People will step on the low plastic cover round our robot's base. Between the wall and the feet it spans freely, so it needs a support underneath, one on the left and one on the right.

The support stands on the flat top of a steel chassis plate. At its centre the cover's underside is 13.8 mm above the plate and climbs rearward at 2 degrees. The cover is 3 mm ABS, and its underside stays flat for 25 mm outboard of that centre before it curves down.

Take 1,000 N from a foot set directly above. The cover is lifted off for service, and the support has to come away with it and leave the plate clear. Indoor use. We need 100 a year.

The job is pure compression over a short height, so a plain solid post will do. It is 24 mm across, which puts 1,000 N on 452 mm², or 2.2 MPa, little for nylon. It also stays well inside the flat part of the cover.

The lower end is square to the post and sits on the chassis. The upper end is cut at 2 degrees, so the whole face bears on the cover and not just one edge. The height at the centre is 13.8 mm.

I sinter it in PA12. The sloping end costs nothing extra that way, whereas a sawn rod would need a second, angled cut, and 100 a year don't pay for a mould. It is bonded to the cover. The foot's load presses the joint together, so the bond only has to carry the post's own weight when the cover is lifted.

The model, in build123d:

```python
"""Front cover boss."""

from functools import cache
from build123d import *

SHELL = 3
BASE_TOP = 103
BASE_RISE = 2
CHASSIS_Z = 62
CHASSIS_T = 20
FLOOR = CHASSIS_Z + CHASSIS_T
BOSS_SPOTS = [(310, -120), (310, 120)]  # where the base covers are propped on the chassis
ALONG_Z = Plane.XY


def rod(d, a, b, at=((0, 0),), on=ALONG_Z, mode=Mode.ADD):
    add([Solid.make_cylinder(d / 2, abs(b - a), Plane(on.from_local_coords((u, v, min(a, b))), on.x_dir, on.z_dir)) for u, v in at], mode=mode)


def rising(height, degrees):
    """A plane that has this height at y = 0 and climbs rearward, toward +y."""
    return Plane(Pos(0, 0, height) * Rot(degrees, 0, 0))


@cache
def make_cover_boss(y):
    """Bonded under a base cover, so that it bears a foot set on it.

    Heights count from the ground under the robot: the post stands on the chassis plate's top, at z = 82. Its axis is at x = 0 and the given y; +y is rearward.
    """
    with BuildPart() as boss:
        rod(24, FLOOR, 130, [(0, y)])
        split(bisect_by=rising(BASE_TOP - SHELL, BASE_RISE), keep=Keep.BOTTOM)
    return boss.part


result = make_cover_boss(BOSS_SPOTS[0][1])
```
